Inside a prosthetic knee's damper, a piston on a 9.98 mm rod pushes oil out of a 25 mm bore, at up to 160 bar from below; when the knee is braked as it straightens, as much can press from above. The rod ends in a flat shoulder with an M8 tail, 16 mm long, below it; take that shoulder as datum. Two nested springs, 17.8 mm outside and 12.5 inside, stand on the cylinder's floor and push the piston up with 20 to 69 N. With the knee fully bent, the springs' seat in the floor is 21.8 mm below the shoulder, the floor itself 20.8, and the springs can't be pressed shorter than 14. With the knee pressed 3 degrees past straight, as far as it goes, the rod's gland is 0.9 above the shoulder, and from 5.6 below the shoulder upward the bore is widened to 26, where a guide finds no hold. The oil gets hot on long descents. 500 are needed yearly.

Length is the problem: a piston long enough for a seal and a guide would crush the springs at full bend. So the springs go up inside it, in a ring-shaped pocket 13 mm deep, 11.8 to 18.6 across. They keep 18.8 mm when fully bent, safely over their 14.

The piston is turned from 7075, 16 mm long and 24.9 across, with the pocket milled and an M8 thread through the middle. It screws tight against the rod's shoulder. At 160 bar some 7 kN press on that 28 mm2 ring, about 250 MPa, which 7075 bears. From above, 160 bar pull with 6.6 kN on the M8 thread, some 40 MPa of shear, which it holds; thread locker keeps it from working loose.

Outside are two grooves. The lower one takes an O-ring of 2.5 mm cord, squeezed by 14%. The upper one, 4 mm wide, takes a guide band that keeps metal off the bore. Between the seal's groove and the pocket only about 1 mm is left. The 3 mm crown above the pocket carries the outer ring's thrust with some 55 MPa of shear; it also bends, up and down in turn, which has to be tested.

The part in FreeCAD (millimetres):

```python
"""Piston. Z points up along the rod; the rod's shoulder, the brief's datum, is at z = -88."""

import FreeCAD as App
import Part
from FreeCAD import Vector

SEAL_GROOVE, SEAL_DEPTH = 3.2, 2.15  # a 2.5 cord is squeezed 14%


def rectangle(u0, u1, v0, v1):
    return [(u0, v0), (u1, v0), (u1, v1), (u0, v1)]


def groove(r, root, z, width=SEAL_GROOVE):
    return [(r, z), (root, z), (root, z + width), (r, z + width)]


BORE_D = 25
SLIDING_R, SEAL_ROOT_R = BORE_D / 2 - 0.05, BORE_D / 2 - SEAL_DEPTH
PISTON_TOP = -88
PISTON_FOOT = -104
PISTON_SEAL_Z = -102
BAND_Z = -97.6
BAND_L = 4
PISTON = [
    (4, PISTON_FOOT),
    (SLIDING_R - 0.4, PISTON_FOOT),
    (SLIDING_R, PISTON_FOOT + 0.4),
    *groove(SLIDING_R, SEAL_ROOT_R, PISTON_SEAL_Z),
    *groove(SLIDING_R, 11, BAND_Z, BAND_L),
    (SLIDING_R, PISTON_TOP - 0.4),
    (SLIDING_R - 0.4, PISTON_TOP),
    (4, PISTON_TOP),
]
ASSIST_TOP = PISTON_TOP - 3
ASSIST_ROOM = (11.8, 18.6)


def turned(profile):
    """Revolves (r, z) points about Z."""
    points = [Vector(r, 0, z) for r, z in profile + profile[:1]]
    face = Part.Face(Part.makePolygon(points))
    return face.revolve(Vector(0, 0, 0), Vector(0, 0, 1), 360)


piston = turned(PISTON)
piston = piston.cut(turned(rectangle(ASSIST_ROOM[0] / 2, ASSIST_ROOM[1] / 2, PISTON_FOOT, ASSIST_TOP)))

result = piston
Part.show(result)
```
